- Carries a wire straightener on top of a feed housing and leads 1.6 or 2.0 mm wire down toward the rolls.
- Datum: the housing's top face, positive up.
- Housing: 11 mm bore, 24 mm deep. An M6 set screw from the front meets it at -12.5 mm. Gear teeth turn below -38 mm.
- Straightener: its lower flange is 3 mm thick with a 10.2 mm hole. Above it sits a thin M10 x 1 nut, 5 mm high, that the frame keeps from turning.
- The flange's underside may stand up to 12 mm above the housing. The straightener's inlet ends 97 mm above that underside.
- Load: wire dragged off its reel with 250 N, up to 20 degrees off line, so 85 N sideways at the inlet.
- The straightener must face forward when tightened. 200 a year.

This piece is post, bolt and wire guide at once, so it is turned in one piece from free-cutting steel and zinc-plated.

The 10.96 mm shank fits the housing's bore and is 28 mm long, passing the set screw. A 17 mm hexagon rests on the housing and takes a spanner. The nut is held by the frame, so turning the neck tightens the joint, and the set screw then fixes the direction.

The frame seats 9 mm up. Above it 8.5 mm of M10 x 1 passes flange and nut. The weakest place is the thread's undercut, 8.6 mm across with a 4 mm bore. There 85 N at 97 mm bends it at about 140 MPa, which this steel carries.

The bore is 4 mm for most of the length and 2.4 mm only in the last 14 mm, where it guides the wire. That spares a long thin drilling. A 7 mm nose ends at -34 mm, clear of the gears.

The model, in CadQuery:

```python
"""Neck."""

import math

import cadquery as cq

GUIDE_BORE = 2.4
LEAD, EDGE = 0.5, 0.3  # chamfers: lead-ins, broken edges
SLIP = 0.04
RELIEF = 1.5  # width of a thread's undercut
DRIVE_Z = 264  # height of the housing's middle, from the same zero as FRAME_Z; its top face is HALF above
FINE = 1  # pitch of all fine threads
HALF = 100
GUIDE_D = 11
FRAME_Z, FRAME_HALF, FRAME_FLANGE = 410, 37, 3
FRAME_M, NECK_HEX, NECK_COLLAR, NECK_END, NECK_NOSE, NECK_THROAT = 10, (17, 5.5), 18, 28, (7, 6), -19.5
INLET_BORE = 4


def section(*corners):
    """Half section about Z through corners (diameter, z); a third number chamfers that corner."""
    points = []
    for before, corner, after in zip(corners[-1:] + corners[:-1], corners, corners[1:] + corners[:1]):
        a, here, b = (cq.Vector(c[0] / 2, c[1]) for c in (before, corner, after))
        points += [here + (other - here).normalized() * corner[2] for other in (a, b)] if corner[2:] else [here]
    return cq.Workplane("XZ").polyline(points).close()


def undercut(d, z, way, pitch=FINE):
    """Section corners from a shoulder at z through the undercut to the start of a male thread."""
    root = d - 1.4 * pitch
    return [(root, z), (root, z + way * RELIEF), (d, z + way * (RELIEF + 0.7 * pitch))]


def spanner_flats(af, z):
    """What is milled away round a hexagon; two of its flats face Y."""
    r = af / math.sqrt(3)
    corners = [(r * math.cos(math.radians(a)), r * math.sin(math.radians(a))) for a in range(0, 360, 60)]
    return cq.Workplane("XY", origin=(0, 0, z)).circle(af).polyline(corners).close()


def over_corners(af):
    """Diameter that a hexagon is turned to; it leaves the corners slightly blunt."""
    return round(1.13 * af, 1)


FRAME_THREAD = FRAME_FLANGE + 5.5

(af, t), (nose, nose_l), shank = NECK_HEX, NECK_NOSE, GUIDE_D - SLIP
seat = FRAME_Z - FRAME_HALF - DRIVE_Z - HALF
top, end = seat + FRAME_THREAD, -NECK_END - nose_l

result = section(
    (INLET_BORE, top, 1), (FRAME_M, top, 0.7), *undercut(FRAME_M, seat, 1)[::-1],
    (NECK_COLLAR - 1, seat, EDGE), (NECK_COLLAR - 1, t),
    (over_corners(af), t, LEAD), (over_corners(af), 0, LEAD),
    (shank, 0), (shank, -NECK_END, LEAD), (nose, -NECK_END), (nose, end, LEAD),
    (GUIDE_BORE, end), (GUIDE_BORE, NECK_THROAT - 0.5), (INLET_BORE, NECK_THROAT),
).revolve(360, (0, 0, 0), (0, 1, 0))
result = result.cut(spanner_flats(af, 0).extrude(t))
```
